- Backbone of a 2.7 m span aircraft: joins pod and wing to a removable tail, and carries the tail's leads inside.
- Datum: front end; distances run aft. The rear end is at 859.5 mm.
- Two bulkheads with 32.1 mm holes hold it at 3 to 6 mm and 233 to 236 mm.
- Wing saddle: a 3 mm dowel from the right at 56 mm.
- Tail: a 30.2 mm sleeve slides 90 mm into the rear end; a horizontal M4 screw crosses at 815 mm.
- Video lead: a 7.6 mm grommet on top at 588 mm.
- Aerial socket, 6.35 mm thread: at 571 mm, on the left, 20° below horizontal.
- Landing at 8 g with a 0.9 kg tail, its centre of mass 300 mm behind the rear end. In flight, 30 N up or down 310 mm behind it.
- Outdoors, wet grass. Yearly need: 30.

The bulkheads fix the outside at 32 mm and the tail's sleeve asks for a bore just over 30.2 mm. A tube with a 0.8 mm wall gives 30.4 mm, a sliding fit.

In a landing the tail pulls 71 N at 0.92 m from the rear bulkhead: 65 N m over 597 mm³ is 109 MPa. The 8 mm lead hole is worse. It lies in the top wall, where 40 N m gives 68 MPa, and about three times that at its edge. At 200 MPa, 7075-T6 keeps a factor of 2.5.

The tube is sawn, then drilled in one jig so that the holes keep their angles to each other. Only the tail screw's 4.1 mm hole goes through both walls; the others pierce one. Paint protects the outside.

CAD program (CadQuery, mm):

```python
"""Spine. x runs to the right, y forward, z up. The front end lies at y = 306, so a distance aft of it is 306 - y."""

import cadquery as cq

GLUE = 0.1  # bond line, and the play of a bonded seat
RIG_PIN = 3
WING_SCREW_Y = (157, 250)
BOOM_D = 32
BOOM_WALL = 0.8
SPINE_FRONT = 306
BOOM_JOINT_Y = -554
BOOM_SEAM = 0.5
LOCK_Y = BOOM_JOINT_Y + 45
LOCK_HOLE = 4.1
VIDEO_LEAD_Y = -282
VIDEO_AERIAL_Y = -265
VIDEO_AERIAL_TILT = 20
VIDEO_LEAD_HOLE = 8
SMA_HOLE = 6.5
VIDEO_AERIAL = (
    cq.Workplane("XY", origin=(0, VIDEO_AERIAL_Y, 0))
    .transformed(rotate=(0, -90 - VIDEO_AERIAL_TILT, 0))
    .workplane(offset=BOOM_D / 2)
)


def station(y):
    """Across the aeroplane; it faces aft."""
    return cq.Workplane("XZ", origin=(0, y, 0))


length = SPINE_FRONT - BOOM_JOINT_Y - BOOM_SEAM
spine = (
    station(SPINE_FRONT)
    .circle(BOOM_D / 2)
    .circle(BOOM_D / 2 - BOOM_WALL)
    .extrude(length)
    .cut(cq.Workplane("YZ", origin=(0, LOCK_Y, 0)).circle(LOCK_HOLE / 2).extrude(BOOM_D, both=True))
    .cut(cq.Workplane("YZ", origin=(0, WING_SCREW_Y[1], 0)).circle((RIG_PIN + GLUE) / 2).extrude(BOOM_D))
    .cut(cq.Workplane("XY", origin=(0, VIDEO_LEAD_Y, 0)).circle(VIDEO_LEAD_HOLE / 2).extrude(BOOM_D))
    .cut(VIDEO_AERIAL.circle(SMA_HOLE / 2).extrude(4, both=True))
)

result = spine
```
